Inside a micro gearbox, this double gear takes the drive from one gear to the last one. Both of those turn on one axis, and this piece spins on a fixed 0.612 mm pin 3.6 mm away. Heights are from the middle plate; the front plate is at 4.35 mm.

- All teeth: module 0.15, 20 degrees.
- Driven by an 18-tooth pinion without profile shift, at 1.0 to 2.35 mm.
- Drives a 38-tooth gear with a shift of -0.42, at 2.45 to 4.05 mm, tip radius 2.94 mm.
- A wheel of 2.73 mm tip radius turns on the same axis as those two, at 0.2 to 1.0 mm, and must be cleared.
- Input torque 25 mN m for seconds when the output jams.
- End play 0.1 mm at each plate.
- The shop's finest hob is module 0.3.
- Greased; 200,000 a year.

The 3.6 mm centres leave 30 teeth for the wheel and 10 for the pinion. The shop can't hob them, so wheel, pinion and hub are moulded together from 42CrMo4 powder, sintered and hardened. There is then no joint to slip at 25 mN m.

Ten teeth would be undercut. A shift of +0.42 prevents that (at least 0.415 is needed) and matches the gear it drives. It also thickens the root, leaving 0.30 mm of steel around the 0.65 mm bore.

The wheel is 0.85 mm wide and sits at 1.35 to 2.2 mm, between the neighbour below and the large gear above. Its teeth are thinned by 0.02 mm for backlash. The pinion runs on to 4.25 mm, past both edges of the gear it drives, so the full face stays in mesh despite end play.

Below the wheel, a plain hub fills the height. The passing wheel comes within 0.87 mm of the pin's axis, so the hub is 1.4 mm across and clears it by 0.17 mm.

The model, in build123d:

```python
"""Fourth cluster.

z = 0 is the hub's end, 0.1 above the middle plate, and +z points to the front plate. The stations (..._x and
gear_end) count from the gearbox's back; the middle plate's face, the brief's datum, is at bay_x = 3.95.
"""

from math import acos, cos, degrees, pi, radians, sin, tan
from build123d import *

end_play = 0.1
plate_t = 0.7
box_l, rear_bay = 9, 2.55
middle_x = plate_t + rear_bay
bay_x = middle_x + plate_t
front_x = box_l - plate_t
lead_in = 0.1
module, pressure_angle, backlash = 0.15, 20, 0.02  # the backlash comes off the wheels
pinion_z = [12, 11, 13, 18, 10]
wheel_z = [25, 32, 35, 30, 38]
shift = [0.3, 0.4, 0.3, 0, 0.42]  # plus on the pinion, minus on its wheel


def polar(r, angle):
    return r * cos(radians(angle)), r * sin(radians(angle))


pin_bore, thin_pin_bore = 0.75, 0.65  # the pins run or slide in these
tight_hole = 0.99  # the bore of the gear train's first pinion, not of this piece
tail_hole = 1.5  # the bore of the piece that drives this one
gear_bore = [tight_hole, pin_bore, pin_bore, tail_hole, thin_pin_bore, 2.2]
gear_hub_d = [None, 1.6, 1.6, 2.3, 1.4]  # the plain end behind each cluster's wheel
wheel_x = [0.9, 2.15, 4.15, 5.3, 6.4]
wheel_w = [0.7, 0.7, 0.8, 0.85, 1.6]
thrust_l = 0.1  # the gap between the end of the driving pinion and the last gear
gear_x = [wheel_x[0], plate_t + end_play, plate_t + end_play, bay_x - end_play, bay_x + end_play, wheel_x[4]]
gear_end = [1.85, middle_x - end_play, 5.5, wheel_x[4] - thrust_l, front_x - end_play, wheel_x[4] + wheel_w[4]]
LOW = (Align.CENTER, Align.CENTER, Align.MIN)


def tip_d(teeth, moved):
    return module * (teeth + 2 + 2 * moved)


def gear_outline(teeth, moved, thinned=0):
    """Involute teeth with rounded roots, the first on +x."""
    alpha = radians(pressure_angle)
    base, tip = module * teeth / 2 * cos(alpha), tip_d(teeth, moved) / 2
    root = tip - 2.25 * module
    foot = max(base, root + 0.25 * module)
    thick = module * (pi / 2 + 2 * moved * tan(alpha)) - thinned

    def half(r):
        roll = acos(base / r)
        return degrees(thick / (module * teeth) + tan(alpha) - alpha - tan(roll) + roll)

    flank, pitch = [foot + (tip - foot) * k / 4 for k in (0, 0.5, 1.5, 2.75, 4)], 360 / teeth
    with BuildSketch() as outline:
        with BuildLine():
            for a in (k * pitch for k in range(teeth)):
                Spline([polar(r, a - half(r)) for r in flank])
                ThreePointArc(polar(tip, a - half(tip)), polar(tip, a), polar(tip, a + half(tip)))
                Spline([polar(r, a + half(r)) for r in reversed(flank)])
                ThreePointArc(polar(foot, a + half(foot)), polar(root, a + pitch / 2), polar(foot, a + pitch - half(foot)))
        make_face()
    return outline.sketch


def circles(part, d, z):
    """The round edges of that diameter at that height."""
    return [e for e in part.edges().filter_by(GeomType.CIRCLE) if abs(e.radius - d / 2) < 1e-4 and abs(e.arc_center.Z - z) < 1e-4]


k = 4
nested = False

# One moulded steel piece in place of a hobbed pair, as module 0.15 is half the finest hob's
hub_length, length = wheel_x[k - 1] - gear_x[k], gear_end[k] - gear_x[k]
with BuildPart() as part:
    if nested:
        Cone(gear_hub_d[k] / 2 - hub_length, gear_hub_d[k] / 2, hub_length, align=LOW)
    else:
        Cylinder(gear_hub_d[k] / 2, hub_length, align=LOW)
    with BuildSketch(Plane.XY.offset(hub_length)):
        add(gear_outline(wheel_z[k - 1], -shift[k - 1], backlash))
    extrude(amount=wheel_w[k - 1])
    with BuildSketch(Plane.XY.offset(hub_length + wheel_w[k - 1])):
        add(gear_outline(pinion_z[k], shift[k]))
    extrude(amount=length - hub_length - wheel_w[k - 1])
    Hole(gear_bore[k] / 2)
    if nested:
        chamfer(circles(part, gear_bore[k], length), lead_in)

result = part.part
```
